Two temperature sensors must sit in a gas stream, feel it quickly and stay dry inside. Your part houses them at the end of a flowmeter's probe. Yearly need: 3,000.

Heights are from the pipe axis; the pipe bore is 52.5 mm.
- Stem: 19 mm outside, welded on at 27 mm, with a 14.9 mm spigot 1.5 mm long.
- The probe is lowered through a 20 mm passage.
- Each sensor sits in a copper carrier, 2.14 mm across and 5 mm long, from 1.4 mm below to 3.6 mm above the axis.
- Below each carrier an end plug, 3 mm across with a 2.14 mm spigot, is welded on at 2 mm below the axis.
- The sensors' wire splices, 8 mm long, start 21.6 mm up.

One sensor is heated, and its wake must not reach the other. Clean gas, -40 to +180 °C, 30 bar proof. Fitters will put the probe down on its end.

Thin walls round two deep, narrow bores are slow to drill and awkward to weld up from tubes. Metal injection moulding in 316L gives base, sleeves and guard in one piece, and at 3,000 a year it repays the tool.

The sleeves stand side by side across the flow, 6.4 mm apart, so neither lies in the other's wake. Their last 15 mm are 3 mm outside with 0.4 mm walls for a fast response. At 30 bar that is 3 x 1.5/0.4 = 11 MPa. Above, they thicken towards the base. Their bores run right through, so the core pins are held at both ends and stay centred; the end plugs close them later.

An arch passes round both sleeves and stands more than 5 mm below the end plugs, so it takes the knocks. It is 18 mm wide and clears the passage. A cone on the base helps to find it.

A cup in the base takes the lower ends of the splices. Only the weld face and socket are milled.

The part in CadQuery (millimetres):

```python
"""Sensor tip. z = 0 is the weld face, 27 mm above the pipe axis; the gas flows along x."""

import math

import cadquery as cq

PROBE_R = 9.5
BASE_H = 8
BASE_SIDE = 3.5
BASE_END_R = 7
CUP_DEPTH = 6
SOCKET_R, SOCKET_DEPTH = 7.5, 1.7
SLEEVE_Y, SLEEVE_END, SLEEVE_R, SLEEVE_WALL, THIN_L, ROOT_END = 3.2, 29, 1.5, 0.4, 15, 10.5
POCKET_R = SLEEVE_R - SLEEVE_WALL
ARCH_Y, ARCH_KNEE, ARCH_END, ARCH_T, ARCH_W = 9, 32, 38, 2, 4


def section(*corners):
    """A closed outline through corners (u, v)."""
    return cq.Workplane("XZ").polyline(corners).close()


SLEEVES, THIN_TOP = [(0, -SLEEVE_Y), (0, SLEEVE_Y)], THIN_L - SLEEVE_END


def arch_block(inset, taper):
    """The arch's outline, moved in by inset, as a tapered block."""
    slope = (ARCH_END - ARCH_KNEE) / ARCH_Y
    side, end = ARCH_Y - inset, inset * math.hypot(1, slope) - ARCH_END
    knee = end + side * slope
    outline = (
        cq.Sketch()
        .polygon([(side, -inset), (-side, -inset), (-side, knee), (0, end), (side, knee), (side, -inset)])
        .vertices("not >Y")
        .fillet(5 - inset)
    )
    return cq.Workplane("YZ").placeSketch(outline).extrude(ARCH_W / 2, both=True, taper=taper)


def tip_outside():
    sleeve = section((0, -CUP_DEPTH), (2.7, -CUP_DEPTH), (2, -ROOT_END), (1.9, THIN_TOP + 2), (SLEEVE_R, THIN_TOP),
                     (SLEEVE_R, -SLEEVE_END), (0, -SLEEVE_END)).revolve(360, (0, 0, 0), (0, 1, 0))
    tip = section((0, 0), (PROBE_R, 0), (PROBE_R, -BASE_SIDE), (BASE_END_R, 0.3 - BASE_H),
                  (0, -BASE_H)).revolve(360, (0, 0, 0), (0, 1, 0))  # the cone finds the bore
    tip = tip.union(arch_block(0, 8).cut(arch_block(ARCH_T, -8)))  # guards the sleeves and guides the gas
    for x, y in SLEEVES:
        tip = tip.union(sleeve.translate((x, y, 0)))
    return tip


def tip_hollow(stock=0):
    """The weld socket less its stock for milling, the cup, and the sleeves' bores, whose cores run on into the mould and so stay centred."""
    socket, end = SOCKET_R - stock, -SLEEVE_END - 2
    bore = section((0, -CUP_DEPTH), (1.9, -CUP_DEPTH), (1.35, -ROOT_END), (POCKET_R, THIN_TOP), (POCKET_R, end),
                   (0, end)).revolve(360, (0, 0, 0), (0, 1, 0))
    hollow = (
        section((0, 0), (socket + 0.2, 0), (socket, -0.2), (socket, -SOCKET_DEPTH), (SOCKET_R - 0.4, -SOCKET_DEPTH),
                (SOCKET_R - 1.2, -CUP_DEPTH), (0, -CUP_DEPTH))
        .revolve(360, (0, 0, 0), (0, 1, 0))
        .faces("<Z")
        .edges("%CIRCLE")
        .fillet(0.8)
    )
    for x, y in SLEEVES:
        hollow = hollow.union(bore.translate((x, y, 0)))
    return hollow


outside, hollow = tip_outside(), tip_hollow()
result = outside.cut(hollow)
```
